Design the last frame of an aircraft's fuselage. It holds the rear attachments of fin and tailplane and the front edge of a removable tail cone. Heights are above the cabin's belly.

- Skin inside, at the frame: sides ±180, belly 515, roof 1,289; all taper inward going aft by 8 to 10°.
- The skin's corners are round, about 116 mm in radius inside. Their panels lap 25 mm under the flat ones, and flanges must keep off the laps.
- The fuselage skin ends 26 mm behind the frame's front face. The cone starts there and is screwed on.
- Fin post, 68 mm wide, against the front face: M12 bolts at ±17, heights 1,155, 1,205 and 1,255.
- Tailplane spar, against the front face: M12 bolts at ±85, height 1,070.
- A 20 mm push rod passes on the centreline at height 940 and swings a little.
- Hands must reach nuts and bolts in the closed bay ahead.
- Fin load: 2 kN sideways, 1.1 m above the middle bolts.
- Six a year.

The fin's bolts decide the gauge. A moment of 2 kN × 1.1 m = 2.2 kN m on six bolts in rows 50 mm apart puts about 10 kN on a corner bolt. On 4 mm sheet that is 10,000/(12 × 4) = 210 MPa of bearing. At 1.5 mm it would be about 560, too much for 5052-H32.

The web stays whole instead of becoming a ring, since the bolts need metal round them. It has just two large holes: 90 mm for the push rod, and 170 mm at height 720 for a hand.

All flanges turn aft, which leaves the front face flat for post and spar. They reach about 60 mm behind that face, enough to bond the fuselage skin's end and still take the cone's screws 17 mm behind the seam, two on each side. There is no roof flange.

The piece is laser-cut and bent, and the pilots suit 4.8 mm tapping screws.

The part in FreeCAD (millimetres):

```python
"""The fuselage's last frame, number 19.

x runs forward from the upper wing's leading edge, y to port and z up from the cabin's belly.
The frame's front face is at x = -7100.
"""

import math
import FreeCAD as App
import Part
from FreeCAD import Vector

SKIN = 1.2
HEAVY = 4  # gauge of frames and brackets
BEND = 1.5  # inside radius of a flange, in thicknesses
BOND = 0.06  # glue line
LAP = 25
TAPPING_PILOT = 3.7
CLEAR = {12: 12.5}
# The fuselage's lines near the stern
PLAN = ((-8020, 12), (-3900, 770))
KEEL = ((-8020, 645), (-3500, 0))
ROOF = ((-8020, 1145), (-1800, 2130))
CORNER = ((-8100, -3), (-7100, 120, 1500), (-3900, 240))
ELEVATOR_HINGE = (-7235, 1070)
POST_BOLTS = (17, (1255, 1205, 1155))  # y and z
STERN_HOLE = (0, 720, 170)
TAILPLANE_BOLTS = (-85, 85)
TAIL_BOLT = 12
ELEVATOR_HORN = 130


def between(pair, part):
    return pair[0] + (pair[1] - pair[0]) * part


def slope(line):
    return (line[1][1] - line[0][1]) / (line[1][0] - line[0][0])


def level(line, x):
    """The height of a straight line at x."""
    return line[0][1] + slope(line) * (x - line[0][0])


def corner_radius(x):
    """The radius of the fuselage's corners, on the arc between the two straights of CORNER."""
    u, v, radius = CORNER[1]
    a, b = math.atan(slope(CORNER[:2])), math.atan(slope(CORNER[1:]))
    distance = radius / math.cos((a - b) / 2)
    centre_u = u + distance * math.sin((a + b) / 2)
    centre_v = v - distance * math.cos((a + b) / 2)
    return centre_v + math.sqrt(radius ** 2 - (x - centre_u) ** 2)


def flat_half(x):
    return level(PLAN, x) - corner_radius(x)


def side_limits(x):
    return level(KEEL, x) + corner_radius(x), level(ROOF, x) - corner_radius(x)


def setback(gauge):
    """From a web's edge to the outer face of its flange."""
    return gauge * (1 + BEND)


def flange(gauge, start, end, outward, leg, angle):
    """A bend and its leg, along an edge of a web."""
    aft = Vector(-1, 0, 0)
    outer, inner = setback(gauge), BEND * gauge

    def on_bend(radius, turn):
        return start + outward * (radius * math.sin(turn)) + aft * (outer - radius * math.cos(turn))

    along_leg = (outward * math.cos(angle) + aft * math.sin(angle)) * leg
    a, b = on_bend(outer, 0), on_bend(outer, angle)
    c, d = on_bend(inner, angle), on_bend(inner, 0)
    profile = Part.Wire([
        Part.Arc(a, on_bend(outer, angle / 2), b).toShape(),
        Part.LineSegment(b, b + along_leg).toShape(),
        Part.LineSegment(b + along_leg, c + along_leg).toShape(),
        Part.LineSegment(c + along_leg, c).toShape(),
        Part.Arc(c, on_bend(inner, angle / 2), d).toShape(),
        Part.LineSegment(d, a).toShape(),
    ])
    return Part.Face(profile).extrude(end - start)


x, gauge, way, reach = -7100, HEAVY, -1, 58
back, radius = setback(gauge), corner_radius(x)
tip = x + way * reach


def inset(line):
    """From the outside of the skin to the web's edge, across the fuselage."""
    return (SKIN + BOND + back) / math.cos(math.atan(slope(line)))


half = level(PLAN, x + way * back) - inset(PLAN)
bottom = level(KEEL, x + way * back) + inset(KEEL)
top = level(ROOF, x + way * back) - inset(ROOF)
deck = min(flat_half(x), flat_half(tip)) - LAP - 12
low = max(side_limits(x)[0], side_limits(tip)[0]) + LAP + 12
high = min(side_limits(x)[1], side_limits(tip)[1]) - LAP - 12

# Web
web = Part.makeBox(gauge, 2 * half, top - bottom, Vector(x - gauge, -half, bottom))
web = web.makeFillet(radius, [e for e in web.Edges if abs(e.Length - gauge) < 1e-6])

# Bolt holes and cable ways in the frame's web, as (y, z, diameter)
holes = [(side * POST_BOLTS[0], z, CLEAR[TAIL_BOLT]) for z in POST_BOLTS[1] for side in (1, -1)]
holes += [(y, ELEVATOR_HINGE[1], CLEAR[TAIL_BOLT]) for y in TAILPLANE_BOLTS]
holes += [(0, ELEVATOR_HINGE[1] - ELEVATOR_HORN + 5, 90), STERN_HOLE]
web = web.cut([
    Part.makeCylinder(diameter / 2, gauge + 2, Vector(x - gauge - 1, y, z), Vector(1, 0, 0))
    for y, z, diameter in holes
])

# Flanges
side_angle = math.pi / 2 + math.atan(slope(PLAN))
belly_angle = math.pi / 2 - math.atan(slope(KEEL))
port = flange(gauge, Vector(x, half, low), Vector(x, half, high), Vector(0, 1, 0),
              (reach - back) / math.sin(side_angle), side_angle)
belly = flange(gauge, Vector(x, -deck, bottom), Vector(x, deck, bottom), Vector(0, 0, -1),
               (reach - back) / math.sin(belly_angle), belly_angle)

# Screws of the tail cone, in the side flanges
screw_x = x + way * (reach - 15)
outward = Vector(-slope(PLAN), 1, 0).normalize()
depth = 2 * gauge + 6
pilots = []
for part in (0.15, 0.65):
    at = Vector(screw_x, level(PLAN, screw_x), between(side_limits(screw_x), part))
    base = at - outward * (SKIN + gauge / 2 + depth / 2)
    pilots.append(Part.makeCylinder(TAPPING_PILOT / 2, depth, base, outward))
port = port.cut(pilots)
starboard = port.mirror(Vector(0, 0, 0), Vector(0, 1, 0))

result = web.fuse([port, starboard, belly]).removeSplitter()
Part.show(result)
```
